Needed: the first gear of a servo's reduction, on the motor's shaft.
- Shaft: Ø2, with a knurled end of Ø2.04 over the last 3 mm.
- It drives a 53-tooth brass wheel of module 0.4, 20° pressure angle and profile shift −0.4, at 12.6 mm centres. The wheel's face runs from 1.1 to 2.7 mm above the start of the shaft's knurl.
- Torque up to 19.5 mN m; speed up to 11,000 rpm, both ways.
- Motor and gear go in together through a round hole that narrows to Ø6.16; its closed end is 3.5 mm above the start of the knurl.
- Greased once, for life.
- Yearly need: 20,000.

The centres fix the tooth count: 2 × 12.6 / 0.4 − 53 = 10. The wheel's shift of −0.4 asks for +0.4 here, and that helps a small pinion. It thickens the teeth and raises the root circle to 3.32 mm, leaving 0.64 mm of metal over the knurled shaft. Without shift only 0.48 mm would remain.

Tooth force is just 19.5 mN m / 2 mm = 10 N, so brass is strong enough and needs no heat treatment. The blank is turned and reamed in one chucking, so that the teeth run true at 11,000 rpm, and then hobbed.

At 3 mm long it covers the whole knurl and overlaps the wheel on both sides. The tips measure 5.12 mm and pass the hole.

The model, in build123d:

```python
"""Motor pinion."""

from collections import namedtuple
from math import acos, cos, pi, radians, sin, tan
from build123d import *

Gear = namedtuple("Gear", "module teeth shift backlash pressure_angle", defaults=(0.0, 20))
MOTOR_PINION = Gear(0.4, 10, 0.4, 0.01)
GEAR_EDGE = 0.2
MOTOR_SHAFT_D = 2.0
MOTOR_PINION_L = 3.0


def turned(profile):
    """A profile of (radius, z) revolved about z."""
    with BuildPart() as body:
        with BuildSketch(Plane.XZ):
            with BuildLine():
                Polyline(*profile, close=True)
            make_face()
        revolve(axis=Axis.Z)
    return body.part


def polar(radius, angle):
    return radius * cos(angle), radius * sin(angle)


def tip_d(gear):
    return gear.module * (gear.teeth + 2 + 2 * gear.shift)


def root_d(gear):
    return gear.module * (gear.teeth - 2.5 + 2 * gear.shift)


def base_d(gear):
    return gear.module * gear.teeth * cos(radians(gear.pressure_angle))


def half_tooth(gear, radius):
    """Half the angle that an involute tooth takes at that radius."""
    at_pitch, here = radians(gear.pressure_angle), acos(min(base_d(gear) / 2 / radius, 1))
    thickness = gear.module * (pi / 2 + 2 * gear.shift * tan(at_pitch)) - gear.backlash
    return thickness / (gear.module * gear.teeth) + tan(at_pitch) - at_pitch - tan(here) + here


def gap_edges(gear):
    """The floor and flanks of the gap that follows the tooth on +x, and the two points at which they leave the blank."""
    root, tip, pitch = root_d(gear) / 2, tip_d(gear) / 2 + 0.02, 2 * pi / gear.teeth
    start = max(root, base_d(gear) / 2)
    radii, foot = (start, start + 0.4 * (tip - start), tip), half_tooth(gear, start)
    falling = [polar(r, half_tooth(gear, r)) for r in radii]
    rising = [polar(r, pitch - half_tooth(gear, r)) for r in radii]
    with BuildLine() as gap:
        ThreePointArc(*falling)
        ThreePointArc(polar(root, foot), polar(root, pitch / 2), polar(root, pitch - foot))
        ThreePointArc(*rising)
        if start > root:
            Line(polar(root, foot), falling[0])
            Line(polar(root, pitch - foot), rising[0])
    return gap.edges(), Vector(falling[-1]), Vector(rising[-1])


def tooth_gaps(gear):
    """What the hob takes from a blank."""
    edges, first, last = gap_edges(gear)
    land = Edge.make_line((first.X, -first.Y), first)
    teeth = Wire([edge.rotate(Axis.Z, k * 360 / gear.teeth) for k in range(gear.teeth) for edge in (land, *edges)])
    return Face(Wire.make_circle(tip_d(gear) / 2 + 1), [teeth])


def band(diameter, z0, z1, edge=GEAR_EDGE):
    """The outside of a turned disc with both edges broken."""
    r = diameter / 2
    return [(r - edge, z0), (r, z0 + edge), (r, z1 - edge), (r - edge, z1)]


with BuildPart() as part:
    add(turned([(MOTOR_SHAFT_D / 2, 0), *band(tip_d(MOTOR_PINION), 0, MOTOR_PINION_L), (MOTOR_SHAFT_D / 2, MOTOR_PINION_L)]))
    extrude(tooth_gaps(MOTOR_PINION), MOTOR_PINION_L, dir=(0, 0, 1), mode=Mode.SUBTRACT)

result = part.part
```
